Two upright steel tubes, welded into a mast and painted, 40 mm wide and 50 mm deep with centres 186 mm apart, need a crossbar that can be set at any height without drilling them. It is made in two halves, front and rear, so 600 halves a year. Measure from the point midway between the tubes' centres.

A screen bracket stands on top of the front half with M5 screws 16 mm to either side, 16 mm forward. A light strip 72 x 8 mm is stuck to the middle of the rear half's outer face, and its 2.5 mm lead runs forward through both halves. Someone leaning on the screen pushes with 300 N, 53 mm above the bar's middle. The bar is in plain sight.

Front and rear can be the same piece turned round, which halves the variety and the set-ups. Each half therefore has one 6.6 mm through hole and one M6 thread, 58 mm to either side of the middle. Turned half round, every screw passes through one half and bites in the other.

The half is cut by laser from 20 mm S235 plate, 244 x 37 mm, then drilled and tapped. Its two pockets are 43 mm wide and leave 13 mm of metal behind them and 7.5 mm at each end. Pockets of 40.4 mm would be too tight to slip over every pair of tubes: ordinary tube may be 0.5 mm over its 40 mm, paint on tube and pocket takes about 0.3 mm, and welded tubes that stand 1 mm off their 186 mm take another 1 mm. That makes 41.8 mm, 1.4 mm more than such pockets would have; 43 mm leaves 1.2 mm to spare. On tubes of exact size the bar can slide over 1 mm either way, so it is centred before the screws are tightened. The halves stay 2 mm apart, so the screws squeeze the tubes and not each other.

Leaning on the screen makes 300 x 53 = 16 N m. Two M6 screws at about 9 kN each, on a bar 20 mm high, hold roughly 180 N m before the bar tips. The M5 threads go right through the plate's thickness, and a 6 mm hole in the middle passes the light's lead.

CAD program (build123d, mm):

```python
"""Mast clamp."""

import math
from build123d import *

SIDES = (-1, 1)  # left, right
POST_X = 93
POST_W = 40
POST_D = 50
CLAMP_T = 20
CLAMP_HALF = 122
CLAMP_DEPTH = 37
CLAMP_SCREW_X = 58
POCKET_PLAY = 3  # the tubes' tolerance, paint and welded spacing take up to 1.8 of it
PITCH = {3: 0.5, 4: 0.7, 5: 0.8, 6: 1, 8: 1.25, 10: 1.5, 12: 1.75, 20: 1.5}  # M20 has the fine pitch
CORE = {3: 2.5, 4: 3.3, 5: 4.2, 6: 5, 8: 6.8, 10: 8.5, 12: 10.2, 20: 18.5}
CLEAR = {3: 3.4, 4: 4.5, 5: 5.5, 6: 6.6, 8: 9, 10: 11}
DRILL_POINT = 118
X, Y, Z = Vector(1, 0, 0), Vector(0, 1, 0), Vector(0, 0, 1)
SUB = Mode.SUBTRACT


def sin(angle):
    return math.sin(math.radians(angle))


def tan(angle):
    return math.tan(math.radians(angle))


def level(z):
    """Sketch plane for (x, y), looking up."""
    return Plane.XY.offset(z)


def at(point, way=Z, along=None):
    """A place whose z axis points the given way."""
    way = Vector(way).normalized()
    return Plane(Vector(point), x_dir=along or (Y if abs(way.X) > 0.99 else X - way * way.X), z_dir=way).location


def both(points):
    """The points on the left, then on the right."""
    return [(s * p[0], *p[1:]) for s in SIDES for p in points]


def outline(corners):
    """A polygon of (u, v) or (u, v, corner radius)."""
    spots, ends, arcs = [Vector(*c[:2]) for c in corners], [], []
    for k, corner in enumerate(corners):
        here, r = spots[k], corner[2] if len(corner) > 2 else 0
        back, on = (spots[k - 1] - here).normalized(), (spots[(k + 1) % len(spots)] - here).normalized()
        half = back.get_angle(on) / 2
        ends.append((here + back * (r / tan(half)), here + on * (r / tan(half))))
        arcs.append([Edge.make_three_point_arc(ends[k][0], here + (back + on).normalized() * (r / sin(half) - r), ends[k][1])] if r else [])
    edges = [e for k in range(len(spots)) for e in (Edge.make_line(ends[k - 1][1], ends[k][0]), *arcs[k])]
    return Face(Wire(edges))


def oblong(u0, v0, u1, v1, r=0):
    return outline([(u0, v0, r), (u1, v0, r), (u1, v1, r), (u0, v1, r)])


def centred(w, h, r=0, centre=(0, 0)):
    return oblong(centre[0] - w / 2, centre[1] - h / 2, centre[0] + w / 2, centre[1] + h / 2, r)


def slab(plane, face, t, mode=Mode.ADD):
    """Extrudes a face from the plane along its normal."""
    extrude(plane * face, amount=abs(t), dir=plane.z_dir * math.copysign(1, t), mode=mode)


def sunk(plane, points, profile):
    """Cuts a hole of that (radius, depth) profile at each point, against the plane's normal."""
    tool = Solid.revolve(Plane.XZ * outline([(r, -depth) for r, depth in profile]), 360, Axis.Z)
    add([tool.moved(plane.location * Pos(*p[:2])) for p in points], mode=SUB)


def holes(plane, points, d, depth):
    sunk(plane, points, [(0, 0), (d / 2, 0), (d / 2, depth), (0, depth)])


def blind_taps(plane, points, m, depth):
    """Thread to that depth, drilled three pitches deeper."""
    core, floor = CORE[m] / 2, depth + 3 * PITCH[m]
    sunk(plane, points, [(0, 0), (m / 2, 0), (m / 2, depth), (core, depth), (core, floor), (0, floor + core / tan(DRILL_POINT / 2))])


def facing(point, way, along=None):
    return Plane(at(point, way, along))


face, seat = 1, POST_D / 2
with BuildPart() as p:
    slab(level(0), oblong(-CLAMP_HALF, face, CLAMP_HALF, face + CLAMP_DEPTH, 3), CLAMP_T)
    for s in SIDES:
        slab(level(0), centred(POST_W + POCKET_PLAY, 2 * seat, 0, (s * POST_X, 0)), CLAMP_T, SUB)
    back = facing((0, face + CLAMP_DEPTH, CLAMP_T / 2), Y, -X)
    holes(back, [(CLAMP_SCREW_X, 0)], CLEAR[6], CLAMP_DEPTH)
    blind_taps(facing((0, face, CLAMP_T / 2), -Y), [(CLAMP_SCREW_X, 0)], 6, 14)
    holes(level(CLAMP_T), both([(16, 16)]), 5, CLAMP_T)
    holes(back, [(0, 0)], 6, CLAMP_DEPTH)  # lead of the rear light

result = p.part
```
